- Hangs a drone's whole power supply under its hub.
- Datum: the hub's centre, x along the fuel cell's air flow.
- Above: four M5 posts at x ±97, y ±56.
- Below, fuel cell: M4 threads at x -120 and -50, y ±133 (these may wander 0.75 mm along y) and y ±80. Its sensor leads rise at (-93, ±92) and (-85, -30).
- Below, converter: four M4 threads at x 95 and 205, y ±70.
- Below, two payload posts: M5 at x 72, y ±76. The payload's plate runs from them to the fuel cell's underside, with the payload centred at x 22.
- On top: two batteries side by side, each 135 x 43 x 36 mm, centred at x 152, removable.
- Thick leads pass between top and underside near x 22.
- Load at 2 g: about 80 N of fuel cell, 60 N of payload, 32 N of converter and batteries.
- 40 yearly.

The fuel cell is the heavy item, about 4 kg at x -85. Converter and batteries, 1.6 kg together, go at x 150 on the other side and offset most of its moment. Stacking the batteries above the converter, with the deck between them, keeps the sheet short.

It is a single 3 mm phenolic sheet, routed, 347.5 mm long. It is 276.5 mm wide over the fuel cell and 170 mm elsewhere. The worst bending is from the cell's ends in to the posts. About 51 N a side, 40 N of cell and 11 N of the payload that hangs on it, over 77 mm makes 3.9 N m, or some 27 MPa if the full width there shares it.

A 92 x 124 mm window passes the thick leads, and a second window under the batteries saves mass. Short slots let the sensor leads up with their plugs on. Slots beside the batteries take two straps, so the packs come off without tools. The cell's end screws also have slots, 1.5 mm longer than wide.

The model, in CadQuery:

```python
"""Power deck. x and y are from the hub's centre; z = 0 is the deck's underside."""

import cadquery as cq

PLATE_T = 3
CLEAR_M4 = 4.5
CLEAR_M5 = 5.5
SIDES = (-1, 1)
STACK_X = -85
STACK_DEPTH = 85
CELLS = 88
CELL_PITCH = 2.75
CELL_END = 3
COLLECTOR_T = 1
INSULATOR_T = 2
END_T = 12
PROBES = [(-8, s * 92) for s in SIDES]
TAPS_AT = (0, -30)
STACK_PLAY = 0.75  # each end plate may stand this far from its place
CELLS_Y = CELLS * CELL_PITCH / 2 + CELL_END
END_Y = CELLS_Y + COLLECTOR_T + INSULATOR_T
CASE_SCREW_X = 35
TONGUE_Y = 80
DECK_POSTS = [(x, y) for x in (-97, 97) for y in (-56, 56)]
DECK_END, DECK_TAIL_W, DECK_WINDOW_X = 220, 170, 22
PAYLOAD_POSTS = [(72, s * 76) for s in SIDES]
CONVERTER_X = 150
CONVERTER_HOLES = [(x, y) for x in (-55, 55) for y in (-70, 70)]
BATTERY_X = 152
BATTERY_W = 43
STRAPS_X = (130, 180)
STRAP_W = 20


def both_sides(half):
    """Corners on the +y side, followed by their mirror images."""
    return half + [(c[0], -c[1], *c[2:]) for c in reversed(half)]


END_SCREWS = [(x, y) for x in (-CASE_SCREW_X, CASE_SCREW_X) for y in (-END_Y - END_T / 2, END_Y + END_T / 2)]
TONGUE_SCREWS = [(x, y) for x in (-CASE_SCREW_X, CASE_SCREW_X) for y in (-TONGUE_Y, TONGUE_Y)]

front, back, side, tail = STACK_X - STACK_DEPTH / 2, STACK_X + STACK_DEPTH / 2, END_Y + END_T - STACK_PLAY, DECK_TAIL_W / 2
corners = both_sides([(front, side, 2), (back + 4, side, 6), (back + 24, tail, 20), (DECK_END, tail, 10)])
deck = cq.Workplane("XY").polyline([c[:2] for c in corners]).close().extrude(PLATE_T)
for x, y, radius in corners:
    deck = deck.edges(cq.selectors.NearestToPointSelector((x, y, PLATE_T / 2))).fillet(radius)

# cable way
cable_way = cq.Workplane("XY").center(DECK_WINDOW_X, 0).rect(92, 124).extrude(PLATE_T).edges("|Z").fillet(10)
battery_window = cq.Workplane("XY").center(BATTERY_X, 0).rect(90, 56).extrude(PLATE_T).edges("|Z").fillet(10)

deck = (
    deck.cut(cable_way)
    .cut(battery_window)
    # for the stack's sensor leads and their plugs
    .pushPoints([(STACK_X + x, y) for x, y in [*PROBES, TAPS_AT]])
    .slot2D(18, 9, 90)
    .cutBlind(PLATE_T)
    .pushPoints([(x, y) for x in STRAPS_X for y in (-BATTERY_W - 2, BATTERY_W + 2)])
    .slot2D(STRAP_W + 5, 4)
    .cutBlind(PLATE_T)
    .pushPoints([(STACK_X + x, y) for x, y in END_SCREWS])
    .slot2D(2 * STACK_PLAY + CLEAR_M4, CLEAR_M4, 90)
    .cutBlind(PLATE_T)
    .pushPoints(DECK_POSTS + PAYLOAD_POSTS)
    .circle(CLEAR_M5 / 2)
    .cutBlind(PLATE_T)
    .pushPoints([(STACK_X + x, y) for x, y in TONGUE_SCREWS] + [(CONVERTER_X + x, y) for x, y in CONVERTER_HOLES])
    .circle(CLEAR_M4 / 2)
    .cutBlind(PLATE_T)
)

result = deck
```
